The front of a screwdriving machine's console must be closed and hold the operator's controls. Measured from the deck's front edge and the middle, it meets the 3 mm deck's underside, 107 mm above the floor plate, at M3 screws 17 mm back and 130 mm to each side, and the floor at M4 screws 5 mm forward, at -110, 0 and 125 mm; it fits between cheeks 463 mm apart, whose outline runs from the deck's upper edge 38 forward and 40 down, 8 down, 18 back and 24 down, then 38 down, and more than 10 mm back only 60 to 195 mm from the middle is free. The slope takes a 106 x 36 keypad at -144 (screws 123 x 32), 19 mm buttons at -45, -5, 35, 80 and 180, and a 22 mm stop button at 130; the apron takes a 29 x 21 mains switch at -153, USB (16 x 10, screws 30) at 88 and DE-9 (18 x 10, screws 25) at 163.

One sheet can follow the cheeks' outline and carry every control, so the panel is 1.5 mm steel, laser-cut flat and folded five times. All openings are cut before folding, which keeps their positions in one setup. It is 462.4 mm wide and so has 0.3 mm at each cheek.

The top flange lies under the deck. It stops 9.5 mm back, ahead of the occupied space, except for two 50 mm tabs at 130 mm from the middle, which run on to 24 mm. They and the bottom flange have holes for pressed-in nuts, since 1.5 mm of sheet holds too little thread.

The two bends at the nose have a 3 mm inside radius, the others 1.5 mm. Round openings are 0.3 mm over the controls' threads. Because a mains switch sits in it, the panel has a hole for its own earth stud in the bottom flange. It is powder-coated with the contacts masked.

The model, in FreeCAD:

```python
"""Front panel. Origin: in the middle, under the deck's front edge, on the bench 128 below the deck's top; y runs back and z up."""

import math
import FreeCAD as App
import Part
from FreeCAD import Vector


def grid(across, along):
    return [(a, b) for a in across for b in along]


def pair(size):
    return (-size / 2, size / 2)


def shifted(points, a=0, b=0):
    return [(p + a, q + b) for p, q in points]


CLEARANCE = {3: 3.4, 4: 4.5, 5: 5.5, 6: 6.6, 8: 9}
CLINCH_HOLE = {3: 4.2, 4: 5.4}
SHEET, BEND = 1.5, 1.5  # steel sheet and its inside bend radius
WIDTH = 475
DECK_Z = 128
FOOT_H = 16
FLOOR_T = 2
DECK_T = 3
HALF, BASE_Z = WIDTH / 2, FOOT_H + FLOOR_T
RAIL_FRONT = 10
RAIL_WEB = 6
NOSE_LINE = [(0, DECK_Z), (-38, 88), (-38, 80), (-20, 56), (-20, BASE_Z)]
SLOPE = math.degrees(math.atan2(NOSE_LINE[0][1] - NOSE_LINE[1][1], -NOSE_LINE[1][0]))
ON_SLOPE = App.Placement(Vector(0, NOSE_LINE[1][0] / 2, (DECK_Z + NOSE_LINE[1][1]) / 2), App.Rotation(Vector(1, 0, 0), SLOPE))
ON_APRON = App.Placement(Vector(0, NOSE_LINE[-1][0], 36), App.Rotation(Vector(1, 0, 0), 90))
BUTTONS, BUTTON_D, STOP_X, STOP_D = grid((-45, -5, 35, 80, 180), (0,)), 19, 130, 22
KEYPAD_X, KEYPAD, KEYPAD_SCREWS = -144, (106, 36), grid(pair(123), pair(32))
ROCKER_X, ROCKER = -153, (29, 21)
USB_X, USB, USB_SCREWS = 88, (16, 10), grid(pair(30), (0,))
DSUB_X, DSUB, DSUB_SCREWS = 163, (18, 10), grid(pair(25), (0,))  # DE-9
TAB_SCREWS = grid(pair(260), (17,))
APRON_SCREWS = grid((-110, 0, 125), (-5,))
PANEL_STUD = (-195, -6)
THROUGH = (-SHEET - 1, 1)  # from below the sheet to above its face


def block(x, y, z):
    return Part.makeBox(x[1] - x[0], y[1] - y[0], z[1] - z[0], Vector(x[0], y[0], z[0]))


def holes(at, points, d):
    """Cutters through the sheet whose face is the XY plane of a placement."""
    return [
        Part.makeCylinder(d / 2, THROUGH[1] - THROUGH[0], Vector(x, y, THROUGH[0])).transformed(at.toMatrix())
        for x, y in points
    ]


def outline(points, radius=0):
    """A polygon; a third number at a corner, or radius, rounds it."""
    corners, ends, edges = [Vector(p[0], p[1], 0) for p in points], [], []
    for k, corner in enumerate(corners):
        r = points[k][2] if len(points[k]) > 2 else radius
        back = (corners[k - 1] - corner).normalize()
        on = (corners[(k + 1) % len(corners)] - corner).normalize()
        if r:
            half = math.acos(max(-1, min(1, back.dot(on)))) / 2
            reach = r / math.tan(half)
            middle = corner + (back + on).normalize() * (r / math.sin(half) - r)
            ends.append((corner + back * reach, middle, corner + on * reach))
        else:
            ends.append((corner, None, corner))
    for (start, middle, end), following in zip(ends, ends[1:] + ends[:1]):
        if middle is not None:
            edges.append(Part.Arc(start, middle, end).toShape())
        if (following[0] - end).Length > 1e-6:
            edges.append(Part.LineSegment(end, following[0]).toShape())
    return Part.Face(Part.Wire(edges))


def window(centre, size, radius=0):
    a, b = [centre[0] + s for s in pair(size[0])], [centre[1] + s for s in pair(size[1])]
    return outline([(a[0], b[0]), (a[1], b[0]), (a[1], b[1]), (a[0], b[1])], radius)


def folded(line, t=SHEET, radius=BEND):
    """The section of a folded sheet that lies to the left of the line; a third number at a corner is its inside radius."""
    corners, near, far = [Vector(p[0], p[1], 0) for p in line], [], []
    ways = [(b - a).normalize() for a, b in zip(corners, corners[1:])]
    for point, corner, a, b in zip(line, corners, ways[:1] + ways, ways + ways[-1:]):
        other = corner + Vector(-a.y - b.y, a.x + b.x, 0) * (t / (1 + a.dot(b)))
        turn, r = a.cross(b).z, point[2] if len(point) > 2 else radius
        near.append((corner.x, corner.y, 0 if abs(turn) < 1e-9 else r + t * (turn > 0)))
        far.append((other.x, other.y, 0 if abs(turn) < 1e-9 else r + t * (turn < 0)))
    return outline(near + far[::-1])


def prism(at, span, section):
    """Extrudes a section along the z axis of a placement."""
    solid = section.translated(Vector(0, 0, span[0])).extrude(Vector(0, 0, span[1] - span[0]))
    return solid.transformed(at.toMatrix())


under = DECK_Z - DECK_T
corner = -DECK_T / math.tan(math.radians(SLOPE))
ACROSS = App.Placement(Vector(0, 0, 0), App.Rotation(Vector(1, 1, 1), 120))  # section's x along y, its y along z
ON_TABS = App.Placement(Vector(0, 0, under), App.Rotation())
ON_FLANGE = App.Placement(Vector(0, 0, BASE_Z + SHEET), App.Rotation())

panel = prism(ACROSS, pair(WIDTH - 2 * RAIL_WEB - 0.6), folded([(24, under), (corner, under), (*NOSE_LINE[1], 3), (*NOSE_LINE[2], 3), NOSE_LINE[3], NOSE_LINE[4], (4, BASE_Z)]))

cuts = []
tabs = [x + s for x, _ in TAB_SCREWS for s in pair(50 * 2 / 2)]
for span in zip([-HALF, *tabs[1::2]], [*tabs[::2], HALF]):
    cuts.append(block(span, (RAIL_FRONT - 0.5, 30), (under - 5, DECK_Z)))
cuts += holes(ON_TABS, TAB_SCREWS, CLINCH_HOLE[3])
cuts += holes(ON_FLANGE, APRON_SCREWS, CLINCH_HOLE[4])
cuts += holes(ON_FLANGE, [PANEL_STUD], 4)

cuts += holes(ON_SLOPE, BUTTONS, BUTTON_D + 0.3)
cuts += holes(ON_SLOPE, [(STOP_X, 0)], STOP_D + 0.3)
cuts += holes(ON_SLOPE, shifted(KEYPAD_SCREWS, KEYPAD_X), CLEARANCE[3])
cuts.append(prism(ON_SLOPE, THROUGH, window((KEYPAD_X, 0), KEYPAD, 3)))

cuts += holes(ON_APRON, shifted(USB_SCREWS, USB_X) + shifted(DSUB_SCREWS, DSUB_X), CLEARANCE[3])
for section in (window((ROCKER_X, 0), ROCKER), window((USB_X, 0), USB, 1), window((DSUB_X, 0), DSUB, 2)):
    cuts.append(prism(ON_APRON, THROUGH, section))

result = panel.cut(cuts).removeSplitter()
Part.show(result)
```
